A stack of cooling fins stands on soft copper pipes above a cast base. Design the part that carries shock from stack to base: about 100 N at 20 g, in any direction.

Datum is the base's centre and underside, in mm. The floor rests at z = 9.5 on the base, which offers four 2.4 pins at (±22.5, ±10) for staking, and on a soldered pipe cap, 40 x 31. The lowest fin is at z = 38, reaching from x = -50 to 23. Pipe legs pass on both sides with their inner faces at y = ±24.5, curving inwards below z = 16.5. Ahead of x = 11.5, a 1.2 thick baffle lies between this part and the fin, and its upright wall starts at x = 21.8 and reaches down to z = 30.

Cooling air runs along x. The fin joint is soldered. Quantity: 30,000 a year.

A channel open along x lets air past and gives two upright walls between base and fins. It is one piece of 1.2 mm 5052-H32 aluminium from a progressive die, bent at 1.2 mm radius and nickel plated for solder.

The walls stand 37 mm apart over their outsides. At the top they turn outwards in lips that reach y = ±23, which leaves 1.5 mm to the pipes. The lips give the solder a broad face under the fin from x = -36 to 9. Ahead of them, after a 2 mm relief, the wall's edge is 1.2 mm lower and becomes the baffle's seat.

The floor has four 2.6 mm holes for the cast pins. The walls lean rearwards as they rise, to put the lips further back under the fins. A window in each wall saves about 5 g in all. The strips left beside it are the part's weak place in a sideways shock, so that is the case to test.

The part in CadQuery (millimetres):

```python
"""Support."""

import math

import cadquery as cq

base_t = 9.5
stakes = [(x, y) for x in (-22.5, 22.5) for y in (-10, 10)]
stake_hole = 2.6
fin_pitch = 1.5
fin_count = 56
stack_top = 122
stack_h = fin_count * fin_pitch  # a full pitch for every fin, the top one too
stack_z = stack_top - stack_h
fin_front = 23
sheet_t, bend_r = 1.2, 1.2
bend_out = bend_r + sheet_t
support_y, support_rear, support_front = 18.5, (-26.5, -36), (26.5, fin_front - sheet_t)  # x at the foot and at the top
support_lip, lip_end, lip_relief = 23, 9, 2
support_window = [(-21.5, 15.5, 1.5), (20, 15.5, 1.5), (16, 29, 5), (16, 32.5, 1.5), (-30.5, 32.5, 1.5), (-30.5, 29, 5)]
support_knee = 29


def outline(corners):
    """A sketch from corners (u, v) or (u, v, radius)."""
    points = [c[:2] for c in corners]
    sketch = cq.Sketch().polygon(points + points[:1])
    for u, v, r in (c for c in corners if len(c) > 2):
        sketch.reset().vertices(cq.selectors.NearestToPointSelector((u, v, 0))).fillet(r)
    return sketch.reset()


def prism(plane, origin, corners, thickness=sheet_t):
    return cq.Workplane(plane, origin=origin).placeSketch(outline(corners)).extrude(thickness)


def fold(x, centre, start, length):
    """A right-angled bend in sheet along X, from the angle start about centre."""

    def at(radius, turn):
        angle = math.radians(start + turn)
        return centre[0] + radius * math.cos(angle), centre[1] + radius * math.sin(angle)

    return (
        cq.Workplane("YZ", origin=(x, 0, 0))
        .moveTo(*at(bend_out, 0))
        .threePointArc(at(bend_out, 45), at(bend_out, 90))
        .lineTo(*at(bend_r, 90))
        .threePointArc(at(bend_r, 45), at(bend_r, 0))
        .close()
        .extrude(length)
    )


def support_crest():
    """The wall's top edge ahead of the lip: a relief, then the baffle's seat."""
    high, seat, x = stack_z - bend_out, stack_z - sheet_t, lip_end + lip_relief
    return [(x, high), (x, seat, 0.6), (support_front[1], seat, bend_r)]


low, high, inner = base_t + bend_out, stack_z - bend_out, support_y - bend_out
(rear_low, rear_high), (front_low, front_high) = support_rear, support_front
wall = [(rear_low, low), (rear_high, support_knee, 5), (rear_high, high), *support_crest(), (front_high, support_knee, 5), (front_low, low)]
lip = [(rear_high, support_y + bend_r), (rear_high, support_lip, 1), (lip_end, support_lip, 1), (lip_end, support_y + bend_r)]

base = (
    cq.Workplane("XY", origin=(0, 0, base_t))
    .rect(front_low - rear_low, 2 * inner)
    .pushPoints(stakes)
    .circle(stake_hole / 2)
    .extrude(sheet_t)
)
side = (
    prism("XZ", (0, support_y, 0), wall)
    .cut(prism("XZ", (0, support_y, 0), support_window))
    .union(fold(rear_low, (inner, low), -90, front_low - rear_low))
    .union(fold(rear_high, (support_y + bend_r, high), 90, lip_end - rear_high))
    .union(prism("XY", (0, 0, stack_z - sheet_t), lip))
)
support = base.union(side).union(side.mirror("XZ"))

result = support
```
